This door gives access to the belt side of a cleaning robot's deck and takes knocks from trolleys. It swings 90° on an upright hinge whose axis is 8 mm inside the outer face; measured back from that axis and up from the floor, the hinge's leaf has four screws 15 mm back, at 103, 133, 163 and 193 mm, on a plane 13 mm inside the face, and the opening runs from 10 mm ahead to 349 mm back, below a panel edge at 240 mm. A draw latch with two M3 screws, 269 and 281 mm back at 183 mm, sits 10 mm deep and meets a recess 38 mm high in the body behind; a stop 13 mm inside the face meets the upper rear corner. Keep 40 mm off the floor; 1,000 a year.

A flat skin this long would drum and bow between hinge and latch, so I want a shallow pan with ribs. It is moulded in ABS, with a 3 mm wall and a rim 13 mm deep that lands on the stop.

The door is 352 mm long and reaches from 45 to 238 mm above the floor, its front lower corner cut higher. The rim is left out at the front, because the hinge has to swing in there. Four bosses rise to the leaf's plane for thread-forming screws. A short rib backs each of them, and two long ribs run from near the hinge to the rear edge and stiffen the skin. They are 1.8 mm thick, 60% of the wall, so they don't show as sink marks outside.

The latch's recess is 10 mm deep and open at the rear edge, so its lever crosses to the body in one trough. Its sides lean 5° and the rim 1.5°, so the tool opens straight.

CAD program (CadQuery, mm):

```python
"""Right door. x runs to the rear, with the hinge's axis at x = -393; height above the floor is -y, and the outer face is z = 0."""

import cadquery as cq
from math import radians, tan

CLEAR = {3: 3.4, 4: 4.5, 5: 5.5, 6: 6.6, 8: 9}  # ISO 273 medium
PILOT, BOSS_D = 2.8, 7  # for 3.5 thread-forming screws
WALL, SEAM = 3, 2
WAIST = 240
STEP = 10  # depth of the latch's recess
SKIRT_FOOT = 45
DOOR_Y, DOOR_DEPTH, DOOR_PIVOT, DOOR_HINGE_Z = (-398, -46), 13, (-393, -8), 148
LATCH_Z = 183
LATCH_Y = -98
LATCH_POCKET = (-136, 20, 38)

# (x, height)
DOOR_LEAF_SCREWS = [(DOOR_PIVOT[0] + 15, DOOR_HINGE_Z + y) for y in (-45, -15, 15, 45)]
LATCH_SCREWS = [(LATCH_Y + x, LATCH_Z) for x in (-26, -14)]


def slant(angle):
    return tan(radians(angle))


def inward(z):
    """A workplane that faces into the car; its own y is the height."""
    return cq.Workplane(cq.Plane((0, 0, z), (1, 0, 0), (0, 0, -1)))


def outline(points):
    """A closed sketch through corners (u, v) or (u, v, radius)."""
    corners = [p[:2] for p in points]
    sketch = cq.Sketch().polygon(corners + corners[:1])
    for u, v, radius in (p for p in points if len(p) > 2):
        sketch = sketch.reset().vertices(cq.selectors.NearestToPointSelector((u, v, 0))).fillet(radius)
    return sketch.reset()


def pad(width, height, radius, centres):
    return cq.Sketch().push(centres).rect(width, height).reset().vertices().fillet(radius).reset()


def door_body(inset):
    """The door's body; the room inside is open toward the hinge."""
    front, back = DOOR_Y[0] - 4 * inset, DOOR_Y[1] - inset
    top, foot = WAIST - SEAM - inset, SKIRT_FOOT + inset
    plan = [
        (front, -top),
        (back, -top, 14 - inset),
        (back, -foot, 6 - inset),
        (DOOR_Y[0] + 55, -foot, 60),
        (front, -(SKIRT_FOOT + 17 + 2.2 * inset)),
    ]
    recess = (
        cq.Workplane("XY", origin=(0, 0, -STEP - inset))
        .placeSketch(pad(120 + 2 * inset, LATCH_POCKET[2] - 2 + 2 * inset, 4 + inset, [(LATCH_POCKET[0] + 61, -LATCH_Z)]))
        .extrude(20, taper=-5)
    )
    return (
        cq.Workplane("XY", origin=(0, 0, -DOOR_DEPTH))
        .placeSketch(outline(plan))
        .extrude(DOOR_DEPTH - inset, taper=1.5)
        .cut(recess)
    )


door = door_body(0).cut(door_body(WALL))

# Ribs
long_ribs = [(DOOR_Y[1] - 161, z) for z in (DOOR_HINGE_Z - 6, DOOR_HINGE_Z + 6)]
door = door.union(inward(-WALL + 0.5).placeSketch(pad(318, 1.8, 0.5, long_ribs)).extrude(8.5, taper=1))
short_ribs = [(x + 15, z) for x, z in DOOR_LEAF_SCREWS]
door = door.union(inward(-WALL + 0.5).placeSketch(pad(30, 1.8, 0.5, short_ribs)).extrude(10, taper=1))

# Drafted bosses that rise from the screw seats into the wall
reach = 11
door = door.union(
    inward(reach - DOOR_DEPTH)
    .pushPoints(DOOR_LEAF_SCREWS)
    .circle(BOSS_D / 2 + reach * slant(0.6))
    .extrude(reach, taper=0.6)
)

# Holes under screw seats
door = door.cut(inward(10 - DOOR_DEPTH).pushPoints(DOOR_LEAF_SCREWS).circle(PILOT / 2).extrude(11))
door = door.cut(inward(4 - STEP - WALL).pushPoints(LATCH_SCREWS).circle(CLEAR[3] / 2).extrude(5))

result = door
```
